In a small air-driven truss arm, this piece is one side of the triangular frame that carries the elbow.
- It fills the 20 mm between two corner pieces. Each offers a flat face 14 mm high and about 13 mm wide round a 9 mm bore.
- An air muscle runs through all three. It swells to 9 mm and presses the pieces together with up to 42 N; nothing else holds them.
- The elbow puts up to 0.15 N m into the frame, which should rock as little as possible at its joints.
- When the air is off, the muscle is pulled through by hand and must not catch.
- Ten a year, for indoor use.

Only end pressure holds this piece, so its end faces matter most. I make it 13 mm square, which nearly fills the corner pieces' faces. Each end then has 92 mm² of flat, against 57 mm² for a round tube of the same width and bore. A square end also tips over a straight edge, where a round rim can roll from one direction of tilt to the next.

The bore is 9 mm, the size of the swollen muscle, and leaves 2 mm of wall at the thinnest. At 42 N the ends carry about 0.5 MPa, so PLA is ample.

It is printed with the bore upright, which makes both ends flat and square to it without support. The bore's mouths have 0.4 mm chamfers so that the braid doesn't catch, and the long edges are broken by 1 mm.

The model, in FreeCAD:

```python
"""Square bead."""

import FreeCAD as App
import Part
from FreeCAD import Vector

BEAD_D = 13
BORE = 9
RIM = 0.4  # chamfer at the bore's mouths
FRAME_BEAD = 20
SQUARE_EDGE = 1

bead = Part.makeBox(BEAD_D, BEAD_D, FRAME_BEAD, Vector(-BEAD_D / 2, -BEAD_D / 2, 0))
uprights = [e for e in bead.Edges if abs(e.CenterOfMass.z - FRAME_BEAD / 2) < 1e-6]
bead = bead.makeChamfer(SQUARE_EDGE, uprights)

bead = bead.cut(Part.makeCylinder(BORE / 2, FRAME_BEAD, Vector(0, 0, 0)))
mouths = [e for e in bead.Edges if isinstance(e.Curve, Part.Circle)]
bead = bead.makeChamfer(RIM, mouths)

result = bead
Part.show(result)
```
